A carbon filter hangs in the flat top of a laboratory machine and draws solvent fumes down from behind the chamber's lid; it needs a loose cover that keeps dropped objects out, lets air in from all round and lifts off by hand without a tool. The filter's rim stands on the flat top, 315 x 40 mm and 4 mm high, round an opening of 280 x 22 mm. The cover carries no load but its own weight, stands in room air with traces of alcohol and xylene vapour, and is needed 600 times a year.

Air has to pass under the cover's edge and then over the filter's rim, so the cover is a shallow hood that stands on the rim and not on the machine's top. It is 322 x 52 mm and 12 mm high.

Three cross ribs, 7 mm deep, rest on the rim and bridge its opening. They hold the walls 1.5 mm above the top, which leaves an inlet of about 2 x (317 + 47) x 1.5 = 1,090 mm². Inside, about 3.5 mm remains along each long side of the rim. The ends have only 1 mm of play and locate the cover lengthwise. Plain ribs would not locate it crosswise: a nudge of about 3.4 mm would lay one long wall against the rim and shut 317 x 1.5 = 475 mm² of the inlet. So each rib has a tongue in the middle of its lower edge, 21 mm long and 2 mm deep, that drops into the rim's 22 mm opening and leaves 0.5 mm of play on each side. At least 3.4 - 0.5 = 2.9 mm then stays open along each long wall, more than the 1.5 mm under its edge.

It is injection moulded in ABS with an even 2.5 mm wall and 2° of draft. The 1.5 mm ribs are thin enough not to sink the roof. Nothing is undercut, so the mould needs no slides, which keeps it affordable at 600 a year. Liquid xylene attacks ABS: a splash must be wiped off at once.

CAD program (CadQuery, mm):

```python
"""Filter cover."""

import cadquery as cq

HOOD = (322, 52, 12)
HOOD_WALL = 2.5
HOOD_GAP = 1.5
DOWNDRAFT_RIM = 4
DRAFT = 1
RIBS_AT = [(x, 0) for x in (-120, 0, 120)]
TONGUE = (1.2, 21, 2)  # just thinner than a rib's lower edge; 0.5 of play a side in the filter's opening


def oblong(w, h, r):
    return cq.Sketch().rect(w, h).vertices().fillet(r)


w, d, h = HOOD
roof = HOOD_GAP + h - HOOD_WALL

hood = (
    cq.Workplane("XY", origin=(0, 0, HOOD_GAP))
    .placeSketch(oblong(w, d, 3))
    .extrude(h, taper=2)
    .faces(">Z")
    .edges()
    .fillet(1.5)
)
cavity = (
    cq.Workplane("XY", origin=(0, 0, HOOD_GAP))
    .placeSketch(oblong(w - 2 * HOOD_WALL, d - 2 * HOOD_WALL, 1.5))
    .extrude(roof - HOOD_GAP, taper=2)
    .faces(">Z")
    .edges()
    .fillet(1)  # a larger radius would sink the edge outside
)
# ribs hold it off the filter, so that air enters all round
ribs = (
    cq.Workplane("XY", origin=(0, 0, roof))
    .pushPoints(RIBS_AT)
    .rect(1.5, d - 4)
    .extrude(DOWNDRAFT_RIM - roof, taper=DRAFT)
)
# tongues drop into the filter's opening, so that no long wall can slide against the rim
tongues = (
    cq.Workplane("XY", origin=(0, 0, DOWNDRAFT_RIM))
    .pushPoints(RIBS_AT)
    .rect(TONGUE[0], TONGUE[1])
    .extrude(-TONGUE[2], taper=DRAFT)
)

result = hood.cut(cavity).union(ribs).union(tongues)
```
